A drone's hub is two round plates with eight arms between them, under a thin dome. This part sits between the plates, midway between two arms, keeps the plates apart and gives the dome a fixing point. Measure from the hub's axis, with x outward along the part's centreline and z from midway between the plates.

- The plates' inner faces are at z = ±5 mm; their edge is at radius 86 mm.
- Two M3 screws pass through both plates at x = 74.3, y = ±14.7 mm, and clamp with up to 500 N.
- The dome's inner face is at x = 87.6 mm. A 2.2 mm tapping screw comes through it at y = 0, z = 0, and handling puts up to 10 N on it in any direction.
- At the screws, 45 mm is free across.
- Any mould must be a plain two-half tool.
- 2,000 a year.

Two plate screws need columns 10 mm high, and the dome screw needs something to bite in at the rim. One moulding in 30% glass-filled nylon does both.

Two 7 mm bosses with 3.2 mm holes carry the clamping: 500 N on the 28 mm² left at a boss's end is 18 MPa. A 2 mm web joins them. From its middle a 4.6 mm round nose runs out to x = 87.5, 0.1 mm short of the dome.

With 10 N at the dome screw, the nose bends at its root by 10 x 12.8 / 9.3 mm³ = 14 MPa, with the pilot hole taken off.

The mould parts at mid-height, and bosses and web taper 1° from there. The boss holes lie along the pull and are moulded. The 1.8 mm pilot lies across it, so it is drilled in a jig instead of needing a slide.

The part in FreeCAD (millimetres):

```python
"""Dome holder. Sets the gap between the plates, and takes a dome screw in its nose."""

import math
import FreeCAD as App
import Part
from FreeCAD import Vector

ARMS = 8
SECTOR = 360 / ARMS
TUBE = 10
M3_CLEAR = 3.2
POST_X, POST_Y = 63, 42
HOLDER_R = math.hypot(POST_X, POST_Y)
HOLDER_SPREAD = math.degrees(math.atan2(POST_Y, POST_X)) - SECTOR / 2
HOLDER_X, HOLDER_Y = HOLDER_R * math.cos(math.radians(HOLDER_SPREAD)), HOLDER_R * math.sin(math.radians(HOLDER_SPREAD))
HOLDER_BOSS, HOLDER_WEB, HOLDER_NOSE, DOME_PILOT = 7, 2, 4.6, 1.8
DOME_R = 88
DOME_WALL = 1
DOME_SKIRT = 17
DOME_DRAFT = 2
DRAFT = 1

X_DIR, Z_DIR = Vector(1, 0, 0), Vector(0, 0, 1)


def dome_radius(z):
    return DOME_R + (DOME_SKIRT - z) * math.tan(math.radians(DOME_DRAFT))


def profile(inset, z):
    """Outline of the web and its two bosses, drawn in by inset."""
    r, w = HOLDER_BOSS / 2 - inset, HOLDER_WEB / 2 - inset
    y = HOLDER_Y - math.sqrt(r**2 - w**2)
    a, b = Vector(HOLDER_X + w, y, z), Vector(HOLDER_X - w, y, z)
    c, d = Vector(HOLDER_X - w, -y, z), Vector(HOLDER_X + w, -y, z)
    return Part.Wire([
        Part.Arc(a, Vector(HOLDER_X, HOLDER_Y + r, z), b).toShape(),
        Part.LineSegment(b, c).toShape(),
        Part.Arc(c, Vector(HOLDER_X, -HOLDER_Y - r, z), d).toShape(),
        Part.LineSegment(d, a).toShape(),
    ])


def upper_half(inset, height):
    """Drafted upper half, with a small cone in each corner between web and boss."""
    r, w = HOLDER_BOSS / 2, HOLDER_WEB / 2
    y = HOLDER_Y - math.sqrt(r**2 - w**2)
    centre = Vector(HOLDER_X, HOLDER_Y, 0)
    right, left = Vector(HOLDER_X + w, y, 0), Vector(HOLDER_X - w, y, 0)
    boss_top = right + (centre - right) * (inset / r) + Vector(0, 0, height)
    right_top = right + Vector(-inset, 0, height)
    left_top = left + Vector(inset, 0, height)
    corner = math.degrees(math.acos(w / r))

    boss_line = Part.makeLine(right, boss_top)
    boss = boss_line.revolve(centre, Z_DIR, 180 + 2 * corner)
    right_corner = boss_line.revolve(right, Z_DIR, corner)
    left_corner = Part.makeLine(left, left_top).revolve(left, Z_DIR, corner)
    web = Part.Face(Part.makePolygon([
        right,
        Vector(right.x, -y, 0),
        Vector(right_top.x, -y, height),
        right_top,
        right,
    ]))

    sides = [boss, right_corner, left_corner, web]
    sides += [side.rotated(Vector(HOLDER_X, 0, 0), Z_DIR, 180) for side in sides]
    rim = [e for side in sides for e in side.Edges if all(abs(v.Z - height) < 1e-6 for v in e.Vertexes)]
    top = Part.Face(Part.Wire(Part.sortEdges(rim)[0]))
    bottom = Part.Face(profile(0, 0))
    return Part.Solid(Part.Shell(sides + [top, bottom]))


HOLDER_REACH = dome_radius(0) - DOME_WALL - 0.1
drilled = True

inset = TUBE / 2 * math.tan(math.radians(DRAFT))
upper = upper_half(inset, TUBE / 2)
lower = Part.makeLoft([profile(0, 0), profile(inset, -TUBE / 2)], True, True)
nose = Part.makeCylinder(HOLDER_NOSE / 2, HOLDER_REACH - HOLDER_X, Vector(HOLDER_X, 0, 0), X_DIR)
holder = upper.fuse(lower).removeSplitter().fuse(nose).removeSplitter()

for y in (HOLDER_Y, -HOLDER_Y):
    holder = holder.cut(Part.makeCylinder(M3_CLEAR / 2, 2 * TUBE, Vector(HOLDER_X, y, -TUBE)))
if drilled:
    holder = holder.cut(Part.makeCylinder(DOME_PILOT / 2, TUBE * 2, Vector(HOLDER_REACH, 0, 0), -X_DIR))

result = holder
Part.show(result)
```
